We need cross members for the floor of a garage bay that houses a 500 kg tracked robot. Each one spans 1,280 mm between two upright steel faces, 60 mm wide, and is joined to them at both ends.

Take the left end face as datum. A 4 mm deck plate lies on top. Castor pads touch the underside of the two outer members over their last 122 mm; deck and pads are 60 mm apart. On the front member's outer face sit two lugs for a ramp, at 24 to 44 and 1,166 to 1,186 mm. The robot's tracks are 150 mm wide and run across the member, centred at 245 and 1,075 mm. As the robot tips over the sill, the front member alone carries all 4,900 N, half at each track.

It stands outdoors and gets wet. Four per station, 160 a year.

The member has to carry 4,900 N at two points, fill the 60 mm between deck and castor pads, and meet 60 mm faces at its ends. Square tube 60 × 60 × 4 in S235 does all three and needs only two square saw cuts before welding and painting.

The larger moment is under the left track: 2,376 N × 245 mm = 582 N m. With a section modulus of about 15,100 mm³ that gives 39 MPa, so even a doubled load from a jolt stays far below the 235 MPa yield. The sag is about 1 mm, which the deck follows.

The tube has no holes. Deck, pads and ramp lugs are welded to its flat faces, and the closed section also resists twisting when the ramp hangs on the front one. All four are the same piece, cut to one stop on the saw.

CAD program (CadQuery, mm):

```python
"""Bay rail, drawn standing on end: z runs along it from the left end face, and y points up to the deck."""

import cadquery as cq

TUBE, TUBE_WALL, TUBE_R = 60, 4, 5
LEFT = -1840
RIGHT = 680
MIDDLE = -690
POST_X = (LEFT + TUBE / 2, MIDDLE, RIGHT - TUBE / 2)
BAY_W = POST_X[2] - MIDDLE - TUBE

length = BAY_W
size = TUBE
wall = TUBE_WALL
corner = TUBE_R

bore = (
    cq.Workplane("XY")
    .rect(size - 2 * wall, size - 2 * wall)
    .extrude(length)
    .edges("|Z")
    .fillet(corner - wall)
)

result = (
    cq.Workplane("XY")
    .rect(size, size)
    .extrude(length)
    .edges("|Z")
    .fillet(corner)
    .cut(bore)
)
```
